- Closes the underside of the guard round a stacker's safety scanner.
- Datum: middle of the scanner's back face, at its underside. Distances run toward the nose.
- The guard is a folded 3 mm sheet that stands on this part and is welded to it. Outside it is 118 mm wide and reaches 114 mm forward, with 28 mm chamfers at its front corners.
- The scanner inside is 102 mm wide and reaches 107 mm forward.
- An iron tongue of the truck's skirt lies 9 mm below the datum.
- It sees only knocks from trolleys, which the guard shares. Hands touch its edge.
- Dry halls; 150 pieces a year.

A flat plate closes the guard, so it is laser-cut from the same thickness of sheet as the guard, 3 mm, in DC01. Equal thickness makes the weld easy to balance. It leaves 6 mm to the tongue below.

The outline follows the guard but stands 4 mm outside it at the sides, chamfers and nose. That ledge gives the weld a corner to lie in and shows at once whether the guard is placed evenly. The plate is therefore 126 mm wide and reaches 118 mm forward. At the back it ends level with the scanner.

It is the foremost edge of the guard, where a hand or a trolley meets it first, so its front corners are rounded to 10 mm and the small piece is tumbled before welding and coating. It needs no holes.

CAD program (CadQuery, mm):

```python
"""Shield floor. The shield stands on it, inside a narrow ledge.

The nose lies toward -x. The brief's datum is at x = -748, y = 0, z = 3, on the plate's top face.
"""

import math
import cadquery as cq

THIN = 3
SCANNER_BACK = -748
SHIELD_NOSE = -862
SHIELD_HALF = 59
SHIELD_CHAMFER = 28
SHIELD_LEDGE = 4

y, x = SHIELD_HALF + SHIELD_LEDGE, SHIELD_NOSE - SHIELD_LEDGE
cut = SHIELD_CHAMFER + SHIELD_LEDGE * (2 - math.sqrt(2))

floor = (
    cq.Workplane("XY")
    .polyline([(SCANNER_BACK, -y), (SCANNER_BACK, y), (x + cut, y), (x, y - cut), (x, cut - y), (x + cut, -y)])
    .close()
    .extrude(THIN)
    .edges("|Z").edges("not >X").fillet(10)
    .edges("|Z and >X").fillet(THIN)
)

result = floor
```
